This sheet closes the magnetic circuit round a 12-tooth stator star, and 100 of them, bonded 50 mm high, are pressed over the wound teeth and then moulded into resin; three million are needed a year. The teeth are 4.2 mm wide, end on a 53.03 mm circle and stand every 30° from 25°; an earth pin of 1 mm is pressed in at 27.3 mm radius and 70°. The outside must stay within a 58 mm square, the resin has to take 4.5 N·m of peak torque from it, and our dies have two stations.

A tooth's flux splits in two behind it, so the ring needs at least half of 4.2 mm. With a 52.2 mm bore and 57 mm outside it has 2.4 mm.

Each tooth end gets a seat 0.4 mm deep and 4.26 mm wide, which locks star and ring against turning. The seats lie on a 53.0 mm circle, so the star goes in with 0.03 mm of interference.

Resin grips a plain round core poorly. Four notches, 0.6 mm deep, key it: 4.5 N·m at 28 mm is 40 N a notch, or 1.3 MPa over 50 mm. They lie behind teeth, where the flux is already parting to both sides.

The earth pin's hole is 0.93 mm for a press fit and lies between two teeth, where the full flux passes. A small lobe outside gives back about half of what it takes and leaves 2.0 mm, a little under the rule at this one place. The sheet is stamped from varnish-coated M400-50A, the hole in the first station.

CAD program (CadQuery, mm):

```python
"""Ring lamination."""

from math import asin, cos, degrees, radians, sin
import cadquery as cq

TEETH, TOOTH_ANGLE, TOOTH_W = 12, 25, 4.2
CORE_D = 57
RING_BORE = 52.2
SHEET = 0.5
TOOTH_SEAT = 0.4
TOOTH_SEAT_PLAY = 0.06
RING_NOTCH_D = 3
RING_NOTCH_DEPTH = 0.6
EARTH_ANGLE = 70
EARTH_PIN_R = 27.3
EARTH_PIN_D = 1
EARTH_PIN_FIT = 0.07
EARTH_LOBE_R = 1.7


def polar(r, angle):
    return r * cos(radians(angle)), r * sin(radians(angle))


TOOTH_ANGLES = [TOOTH_ANGLE + k * 360 / TEETH for k in range(TEETH)]
EARTH_PIN = polar(EARTH_PIN_R, EARTH_ANGLE)


def ring_outline():
    """Four notches behind teeth key the core in the resin against the motor's torque; a lobe makes up for the earth pin's hole."""
    lobe = cq.Workplane("XY").pushPoints([EARTH_PIN]).circle(EARTH_LOBE_R).extrude(SHEET)
    notches = (
        cq.Workplane("XY")
        .polarArray((CORE_D + RING_NOTCH_D) / 2 - RING_NOTCH_DEPTH, TOOTH_ANGLES[1], 360, 4)
        .circle(RING_NOTCH_D / 2)
        .extrude(SHEET)
    )
    return (
        cq.Workplane("XY")
        .circle(CORE_D / 2)
        .extrude(SHEET)
        .union(lobe)
        .cut(notches)
        .edges("|Z")
        .filter(lambda e: abs(e.Center().y) > 1e-6)
        .fillet(0.5)
    )


def ring_bore():
    """Each tooth's end has a seat, which keys the star in the ring."""
    bore_r = RING_BORE / 2
    seat_r = bore_r + TOOTH_SEAT
    half_w = (TOOTH_W + TOOTH_SEAT_PLAY) / 2
    bore_half = degrees(asin(half_w / bore_r))
    seat_half = degrees(asin(half_w / seat_r))
    pitch = 360 / TEETH

    profile = cq.Workplane("XY").moveTo(*polar(bore_r, TOOTH_ANGLE - bore_half))
    for a in TOOTH_ANGLES:
        profile = (
            profile.lineTo(*polar(seat_r, a - seat_half))
            .threePointArc(polar(seat_r, a), polar(seat_r, a + seat_half))
            .lineTo(*polar(bore_r, a + bore_half))
            .threePointArc(polar(bore_r, a + pitch / 2), polar(bore_r, a + pitch - bore_half))
        )
    bore = cq.Sketch().face(profile.close().val()).vertices().fillet(0.2).reset()
    return cq.Workplane("XY").placeSketch(bore).extrude(SHEET)


result = (
    ring_outline()
    .cut(ring_bore())
    .pushPoints([EARTH_PIN])
    .circle((EARTH_PIN_D - EARTH_PIN_FIT) / 2)
    .cutBlind(SHEET)
)
```
